- One of two uprights of a lift tower. It carries two profile rails for the lift carriage.
- Datum: the middle of its foot; x to the tower's back, z up.
- It stands on a foot plate. A web plate meets its inner side at y = +35. A cap lies at z = 991.7, with M6 screws at x = -49.9 and 43.1, y = ±20. A back panel lies at x = +70, with M6 screws at y = 0, z = 86.5, 371.5, 656.5 and 941.5.
- Rails: 45 mm wide, 880 mm long, nine M12 screws 105 mm apart, the lowest at z = 46.5. One sits at x = -68 on the centreline, the other at y = -33, centred on x = -9.9.
- Both rails must be straight and square to the foot.
- Load: 2,600 N m sideways bending and 4.7 kN down.
- The finished tower is hoisted by its columns.
- 120 a year, for indoor use.

Two faces at right angles each need a true rail seat and nine M12 threads. A hollow section would need thick inserts behind every screw, so I use solid S355 bar, 140 x 70 mm, sawn to 991.7 mm.

Strength isn't the limit. At a side rail's screw the section modulus is about 103,000 mm³, so 2,600 N m gives 25 MPa.

Accuracy comes after welding. With the tower's faced foot against an angle plate, both grooves are milled on the gantry, 2 mm deep and 48 mm wide. The rail is 45 mm wide and is pushed against one wall, which sets its line; the other 3 mm are room. On the 70 mm face this leaves lands of 9.5 and 12.5 mm.

The M12 threads are 23 mm deep, and the two rows miss each other inside the bar. M6 threads in the back and top take panel and cap. An M16 thread in the top takes an eye bolt for hoisting.

CAD program (FreeCAD, mm):

```python
"""Front column."""

import FreeCAD as App
import Part
from FreeCAD import Vector

PLATE_5 = 4.76
PLATE_19 = 19.05
PLATE_25 = 25.4
PITCH = {3: 0.5, 4: 0.7, 5: 0.8, 6: 1, 8: 1.25, 10: 1.5, 12: 1.75, 16: 2, 20: 2.5}
SEAT, SEAT_R, SEAT_ROOM = 1.5, 7, 3  # guides and screws bear on milled seats: depth, corner, room round what stands there
TOWER_X = 700
TOWER_Z = 1600
PLATE_BACK = TOWER_X + PLATE_25
SIDE_RAIL_X = 852
PANEL_SCREW_ZS = (690, 975, 1260, 1545)
CAP_SCREW_XS = (812, 905)
CAP_SCREW_Y = 20


class Guide:
    """A profile rail and its block, to the HG series' sizes."""

    def __init__(self, rail_w, pitch, height, m):
        self.rail_w = rail_w
        self.pitch = pitch
        self.height = height
        self.m = m


GUIDE_45 = Guide(rail_w=45, pitch=105, height=70, m=12)  # HGH45HA
LIFT_RAIL = 880
LIFT_RAIL_Z = 1070
BASE_TOP = 588
COLUMN, RAIL_SINK, HOIST_THREAD = (140, 70), 2, 16
PLATE_SEAT_X = PLATE_BACK - SEAT
COLUMN_X = PLATE_SEAT_X + GUIDE_45.height - RAIL_SINK
FACING = 2  # what is milled off a face after welding
FOOT = PLATE_19 - FACING
FOOT_Z = BASE_TOP - SEAT
FOOT_TOP, CAP_Z = FOOT_Z + FOOT, TOWER_Z - PLATE_5
X, Y, Z = Vector(1, 0, 0), Vector(0, 1, 0), Vector(0, 0, 1)


def both(half, middle=0):
    return (middle - half, middle + half)


def grid(xs, ys, zs):
    """Every point that the given coordinates make."""
    return [Vector(x, y, z) for x in xs for y in ys for z in zs]


def drill(shape, points, way, d, depth):
    """Holes whose mouths lie at the points and face that way."""
    return shape.cut([Part.makeCylinder(d / 2, depth, p, way * -1) for p in points])


def tap(shape, points, way, m, depth):
    """Blind threads, with the core drilled two pitches deeper."""
    shape = drill(shape, points, way, m, depth)
    return drill(shape, points, way, round(m - PITCH[m] + 0.01, 1), depth + 2 * PITCH[m])


def recess(shape, groove, depth, face, radius=SEAT_R):
    """A milled pocket, by its middle and its two sizes, that goes so far into the face."""
    x, y, width, length = groove
    pocket = Part.makeBox(width, length, depth, Vector(x - width / 2, y - length / 2, -depth))
    pocket = pocket.makeFillet(radius, [e for e in pocket.Edges if e.BoundBox.ZLength > depth / 2])
    return shape.cut(pocket.transformed(face.toMatrix()))


def rail_holes(guide, length):
    count = int((length - 40) // guide.pitch) + 1
    return [guide.pitch * (k - (count - 1) / 2) for k in range(count)]


def rail_grooves(side):
    """The two faces of a column that take rails, each with its groove; the rail is pushed against one wall."""
    size = (GUIDE_45.rail_w + SEAT_ROOM, LIFT_RAIL + 2 * SEAT_R + 2)
    groove = (SEAT_ROOM / 2, LIFT_RAIL_Z - FOOT_TOP, *size)
    faces = ((Vector(-COLUMN[0] / 2, 0, 0), X * -1),
             (Vector(SIDE_RAIL_X - COLUMN_X - COLUMN[0] / 2, side * COLUMN[1] / 2, 0), Y * side))
    return [(App.Placement(at, App.Rotation(Z.cross(out), Z, out, "ZXY")), out, groove) for at, out in faces]


side = -1

middle, top = COLUMN_X + COLUMN[0] / 2, CAP_Z - FOOT_TOP
rail_zs = [LIFT_RAIL_Z + v - FOOT_TOP for v in rail_holes(GUIDE_45, LIFT_RAIL)]
bar = Part.makeBox(*COLUMN, top, Vector(-COLUMN[0] / 2, -COLUMN[1] / 2, 0))
for face, out, groove in rail_grooves(side):
    bar = recess(bar, groove, RAIL_SINK, face)
    points = [face.multVec(p) for p in grid([0], rail_zs, [-RAIL_SINK])]
    bar = tap(bar, points, out, GUIDE_45.m, 23)
bar = tap(bar, grid([COLUMN[0] / 2], [0], [z - FOOT_TOP for z in PANEL_SCREW_ZS]), X, 6, 13)
bar = tap(bar, grid([x - middle for x in CAP_SCREW_XS], both(CAP_SCREW_Y), [top]), Z, 6, 14)
bar = tap(bar, [Vector(0, 0, top)], Z, HOIST_THREAD, 30)  # for an eye bolt, to hoist the tower whole

result = bar
Part.show(result)
```
